Behind each corner light of the vehicle is an LED board, and it needs something to sit on.

The board is 120 × 46 mm, with 3.2 mm holes on a rectangle of 110 × 36 mm. Take its middle as the datum. The only support is the edge of an 8 mm steel arch. That edge is upright, level along its length, and has two M4 threads 60 mm apart, 11 mm below the datum. The board's back must stand 8 mm off the arch's edge, so that its solder joints and the screw heads beneath it stay clear.

The load is just the board's own few grams, shaken by a vehicle that crosses 5 mm floor edges. A caster swivels below, so stay within 28 mm under the datum. Dry indoor air. The quantity is 400 a year.

With almost no load, a flat plate is enough: 1.5 mm DC01 sheet, laser cut and zinc plated, with no bend. At 126 × 52 mm it stands 3 mm out all round the board, which shields the board's edges in handling, and its lower edge is 26 mm under the datum, inside the 28 allowed.

Two 4.5 mm holes, 60 mm apart and 11 mm below the middle, take the M4 screws into the arch's edge. They lie under the board, so the bracket goes on first and the board after it.

At the board's corners are four holes of 4.2 mm, on 110 × 36 mm, for pressed-in M3 standoffs 8 mm long. The standoffs end flush with the bracket's back, so the board stands 8 mm off the arch's edge and 6.5 mm off the front of the plate; M4 button heads take 2.2 mm of that and leave 4.3 mm for the solder joints. These holes are drilled, because a press fit needs a rounder and truer hole than the laser leaves. They sit 8 mm from the edges, so pressing doesn't bulge the rim.

The part in OpenSCAD (millimetres):

```openscad
// Lamp bracket.

$fn = 96;

eps = 0.01;

// The corners of a rectangle about the origin.
function four(x, y) = [[x, y], [-x, y], [-x, -y], [x, -y]];

FREE_4 = 4.5;  // M4 clearance hole, ISO 273
CASTER_H = 105;
ARCH_T = 8;
ARCH_LAMP = [30, -30];
THIN_T = 1.5;
PILLAR_Z = CASTER_H + ARCH_T;
LAMP_BOLTS = four(55, 18);
LAMP_Z = 120;
STANDOFF_HOLE = 4.2;
LAMP_PLATE = [126, 52, 3];  // length, width, corner radius
LAMP_SCREWS = [for (x = ARCH_LAMP) [x, PILLAR_Z - ARCH_T / 2 - LAMP_Z]];


// Through holes along z.
module holes(points, diameter) {
    for (p = points)
        translate([p[0], p[1], -eps])
            cylinder(d = diameter, h = THIN_T + 2 * eps);
}

module rectangle_rounded(x, y, r) {
    offset(r = r)
        square([x - 2 * r, y - 2 * r], center = true);
}

module bracket() {
    difference() {
        linear_extrude(height = THIN_T)
            rectangle_rounded(LAMP_PLATE[0], LAMP_PLATE[1], LAMP_PLATE[2]);
        holes(LAMP_SCREWS, FREE_4);
        holes(LAMP_BOLTS, STANDOFF_HOLE);
    }
}

bracket();
```
